A battery vehicle keeps its 35 kg battery as a drawer across its main beam. This part is what the drawer slides and rests on. 60 a year.

Datum: the vehicle's middle plane, the ground, and lengthwise the front axle.
- The beam has two upright steel plates, 19 mm thick, with outer faces 150 mm either side of the middle. Both have a window 730 mm long, which begins 560 mm behind the front axle, from 330 to 562 mm above ground.
- The battery is 205 mm wide along the beam, 395 mm long across it and 212 mm high. It enters from the left and stands from 150 mm left to 245 mm right of the middle, and from 755 to 960 mm behind the front axle.
- At least 5 mm must stay free above the battery.
- Hoses pass below, between the beam plates.
- Driving shocks reach three times the battery's weight.
- The part stays in the frame for good.

The window sills already give two level supports, so a flat plate across them is enough. It needs no folds or brackets, and leaves the space below to the hoses.

It is S355, cut by laser from 6.35 mm plate, welded to both sills and painted with the frame. It is 395 mm long, so the battery is carried to its end, including the 95 mm that stand out on the right. Its 215 mm width leaves 5 mm on each side of the battery.

Between the beam plates the span is 262 mm. The battery weighs 0.87 N per mm of length, so the plate bends under 0.87 × 262² / 8 = 7,500 N·mm. With 1,445 mm³ that is 5 N/mm², or 16 in a shock. Above the battery 14 mm stay free.

The model, in build123d:

```python
"""Battery shelf.

x runs to the rear from the front axle, y to the right from the middle plane, z up from the ground."""

import math
from build123d import *

ADD = Mode.ADD
T6 = 6.35
T13 = 12.7


def sin(degrees):
    return math.sin(math.radians(degrees))


def cos(degrees):
    return math.cos(math.radians(degrees))


def level(z):
    return Plane.XY.offset(z)


def rect(u0, u1, v0, v1, radius=0):
    return [(u0, v0, radius), (u1, v0, radius), (u1, v1, radius), (u0, v1, radius)]


def outline(corners):
    """A face through corners (u, v), or (u, v, radius) where they are rounded."""
    points, arcs = [Vector(*c[:2]) for c in corners], []
    for k, corner in enumerate(corners):
        p, radius = points[k], corner[2] if len(corner) > 2 else 0
        a, b = (points[k - 1] - p).normalized(), (points[(k + 1) % len(points)] - p).normalized()
        half = a.get_angle(b) / 2
        back = radius * cos(half) / sin(half)
        arcs.append((p + a * back, p + (a + b).normalized() * (radius / sin(half) - radius), p + b * back) if radius else (p, p, p))
    edges = []
    for arc, following in zip(arcs, arcs[1:] + arcs[:1]):
        if (arc[0] - arc[2]).length > 1e-6:
            edges.append(Edge.make_three_point_arc(*arc))
        if (arc[2] - following[0]).length > 1e-6:
            edges.append(Edge.make_line(arc[2], following[0]))
    face = Face(Wire(edges))
    return face if face.normal_at().Z > 0 else -face


def prism(plane, corners, height, mode=ADD, taper=0):
    """Extrudes an outline from a plane; a negative height goes behind it."""
    face = plane * outline(corners)
    extrude(face if height > 0 else -face, abs(height), dir=plane.z_dir * math.copysign(1, height), taper=taper, mode=mode)


def block(x0, x1, y0, y1, z0, z1, radius=0, mode=ADD):
    """A box between faces, with its upright edges rounded."""
    prism(level(z0), rect(x0, x1, y0, y1, radius), z1 - z0, mode)


BEAM_Y = 150
BELLY_Z = 575
BEAM_WINDOW = (560, 1290, 330, BELLY_Z - T13)
BATTERY_X, BATTERY_Y, BATTERY_Z = (755, 960), (-BEAM_Y, 245), (BEAM_WINDOW[2] + T6, 548)  # where the battery stands; its underside is the shelf's top

with BuildPart() as part:
    block(BATTERY_X[0] - 5, BATTERY_X[1] + 5, *BATTERY_Y, BEAM_WINDOW[2], BATTERY_Z[0])

result = part.part
```
